A caster wheel turns full circle under the robot's nose. We want its left side screened below the deck, as far as the wheel's swing allows.

Heights are from the road, lengths from the swivel axis. The wheel is 180 mm across and 46 mm wide; its axle is 90 mm up and 40 mm off the swivel axis. The deck's side flange is straight and closes in toward the nose at 5.4°. Its inner face is 130 mm from the midline at the swivel. Two M5 screws pass inward through it, 249 mm up, 10 mm ahead of the swivel and 124 mm behind it. The deck sheet's underside is at 260 mm, with a 2 mm inside radius at the flange.

The nose ends 80 mm ahead. Stay at least 75 mm above the road and within 200 mm behind the swivel. Loads are only jolts of 5 g on its own weight, in spray and grit. Yearly need: 300.

The wheel decides the lower edge. Turned sideways, it reaches 130 mm from the swivel at axle height, while a 2 mm plate inside the flange has its inner face at about 128 mm. A guard that hung to that height beside the swivel would be hit. So the edge has two levels: 86 mm from the rear toe to 50 mm behind the swivel, and 140 mm from there to the nose.

At 140 mm up the wheel reaches 115 mm and still passes 12 mm inside the plate. From 50 mm behind the swivel rearward, it stays at least 11 mm from the plate at any height. A straight edge that climbed from the toe to 214 mm at the nose would clear the wheel too, but it would be 174 mm up beside the swivel, where the wheel reaches out only about 72 mm. That would leave 34 mm open there that the guard can screen.

A flat plate is enough, so it is laser cut from 2 mm 5052-H32 with no folds, then powder coated. Two self-clinching M5 nuts take the screws, since 2 mm of aluminium is too thin to tap. The top edge stops 2.5 mm below the deck sheet and so clears the radius inside the flange. A row of five triangular openings runs above each level of the edge.

The model, in FreeCAD:

```python
"""Left guard.

x runs forward from the drive axle, so the swivel axis stands at x = 428; y runs left from the midline, z up from the road.
The plate is drawn on the right side and then mirrored.
"""

import math
import FreeCAD as App
import Part
from FreeCAD import Vector

CLINCH = {4: (5.4, 7.9, 2), 5: (6.4, 8.7, 2), 6: (8.7, 11, 4)}  # self-clinching nuts: shank, body, height
TUB_TOP = 260
DECK_T = 2
DECK_HALF = 163
TAPER_X = 100
TAPER = 5.4
GUARD_T, GUARD_TOE, GUARD_NOSE, GUARD_REAR = 2, (256, 86), (506, 140), 274
GUARD_STEP = 378  # 50 behind the swivel axis; forward of it the wheel swings out under the higher edge

# On the outer face of the deck's tapered flange, looking outward, with x forward
FLANK = App.Placement(
    Vector(TAPER_X, -DECK_HALF, 0),
    App.Rotation(Vector(0, 0, 1), TAPER) * App.Rotation(Vector(1, 0, 0), 90),
)
OUT = FLANK.Rotation.multVec(Vector(0, 0, 1))


def along_flank(x):
    return (x - TAPER_X) / math.cos(math.radians(TAPER))


GUARD_SCREWS = [(along_flank(x), 249) for x in (304, 438)]


def prism(points, z0, z1):
    """A polygon of (u, v, corner radius) on the flank, from z0 to z1 outward."""
    corners = [FLANK.multVec(Vector(u, v, z0)) for u, v, radius in points]
    arcs = []
    for i, p in enumerate(corners):
        radius = points[i][2]
        back = (corners[i - 1] - p).normalize()
        ahead = (corners[(i + 1) % len(corners)] - p).normalize()
        half = back.getAngle(ahead) / 2
        inward = (back + ahead).normalize()
        reach = radius / math.tan(half)
        middle = p + inward * (radius / math.sin(half) - radius)
        arcs.append((p + back * reach, middle, p + ahead * reach))
    edges = []
    for i, arc in enumerate(arcs):
        edges.append(Part.makeLine(arcs[i - 1][2], arc[0]))
        edges.append(Part.Arc(*arc).toShape())
    return Part.Face(Part.Wire(edges)).extrude(OUT * (z1 - z0))


def pierce(d, places, depth=12):
    return [Part.makeCylinder(d / 2, depth + 0.5, FLANK.multVec(Vector(u, v, -depth)), OUT) for u, v in places]


def truss(centre, count, pitch, base, height):
    """A row of triangular windows about the centre, pointing up and down in turn."""
    windows = []
    for k in range(count):
        u, v = centre[0] + (k - (count - 1) / 2) * pitch, height / 2 * (-1) ** k
        points = [(u - base / 2, centre[1] + v, 0.8), (u + base / 2, centre[1] + v, 0.8), (u, centre[1] - v, 0.8)]
        windows.append(prism(points, -DECK_T - GUARD_T - 1, -DECK_T + 1))
    return windows


toe, nose, rear, top = (along_flank(GUARD_TOE[0]), GUARD_TOE[1]), (along_flank(GUARD_NOSE[0]), GUARD_NOSE[1]), along_flank(GUARD_REAR), TUB_TOP - 2.5
step = along_flank(GUARD_STEP)

guard = prism(
    [(*toe, 2), (step, toe[1], 6), (step, nose[1], 10), (*nose, 2), (nose[0], top, 2), (rear, top, 3), (rear, 134, 14)],
    -DECK_T - GUARD_T,
    -DECK_T,
)
openings = []
for u, edge in (((rear + step) / 2, toe[1]), ((step + nose[0]) / 2, nose[1])):  # a row of openings above each level
    openings += truss((u, edge + 21), 5, 14.5, 23, 17)
openings += pierce(CLINCH[5][0], GUARD_SCREWS)
guard = guard.cut(openings)

result = guard.mirror(Vector(0, 0, 0), Vector(0, 1, 0))
Part.show(result)
```
